Design the piece that fastens a battery contact to a plastic end wall and, at the plus end, touches the cell itself. One design must serve both ends of the holder; 80,000 a year.

- Stack at the plus end: a 0.3 mm brass tag on 1.6 mm of PP.
- Stack at the minus end: a spring's 0.6 mm wire eye, a 0.3 mm tag and 1.0 mm of PP.
- Holes: 2.7 mm in tag and plastic.
- At the minus end the spring is already in place, so the piece enters through its last coil, 5.0 mm inside. The fitted spring is 2.9 mm long, and there the cell must rest on it alone.
- Outside: a recess 0.6 mm deep and 8.4 mm across, its centre 0.75 mm off the hole. A stop bears on the face around it, so nothing may stand out.
- Current up to 2 A; cells are changed often.

Both stacks come to 1.9 mm, so one rivet length will do. Cold heading from brass wire suits the quantity, and brass spreads without cracking and conducts well. Nickel plating keeps the contact face clean as cells rub on it.

The head is 4.8 mm across, just under the 5.0 mm coil that it has to pass. It is 1.1 mm high. On top of the wire eye it reaches 1.7 mm above the tag, which leaves 1.2 mm to the cell, so the spring alone makes contact there. A 0.6 mm radius rounds its edge.

The shank is 2.6 mm with a 1.8 mm bore in its tail, which leaves a 0.4 mm wall. Such a thin tube can be split and spread at low force, so the PP is not crushed. It opens into four petals 0.35 mm thick that reach 2.6 mm from the axis. They fit the 0.6 mm recess and stay 0.25 mm below the face where the stop bears.

The model, in build123d:

```python
"""Contact rivet. Its tail is split and spread into petals."""

from build123d import *

UP = (Align.CENTER, Align.CENTER, Align.MIN)
DOWN = (Align.CENTER, Align.CENTER, Align.MAX)
HOLDER_END = 1.6
RECESS_DEPTH = 0.6
TAG_T = 0.3
RIVET_D, RIVET_BORE, RIVET_HEAD_D, RIVET_HEAD_H, RIVET_HEAD_R = 2.6, 1.8, 4.8, 1.1, 0.6
PETALS, PETAL_W, PETAL_T, PETAL_REACH = 4, 1.7, 0.35, 2.6
SPRING_WIRE = 0.6
RIVET_GRIP = SPRING_WIRE + TAG_T + HOLDER_END - RECESS_DEPTH


def contact_rivet(length):
    """A semi-tubular rivet with a shank of this length; the head stands on z = 0."""
    with BuildPart(mode=Mode.PRIVATE) as rivet:
        Cylinder(RIVET_HEAD_D / 2, RIVET_HEAD_H, align=UP)
        fillet(rivet.edges().sort_by(Axis.Z)[-1], RIVET_HEAD_R)
        Cylinder(RIVET_D / 2, length, align=DOWN)
        with Locations((0, 0, -RIVET_GRIP / 2)):
            Cylinder(RIVET_BORE / 2, length, align=DOWN, mode=Mode.SUBTRACT)
    return rivet.part


with BuildPart() as rivet:
    add(contact_rivet(RIVET_GRIP))
    with BuildSketch(Plane.XY.offset(-RIVET_GRIP)):
        with PolarLocations(0, PETALS):
            RectangleRounded(PETAL_REACH, PETAL_W, 0.4, align=(Align.MIN, Align.CENTER))
        Circle(RIVET_D / 2)
        Circle(RIVET_BORE / 2, mode=Mode.SUBTRACT)
    extrude(amount=-PETAL_T)

result = rivet.part
```
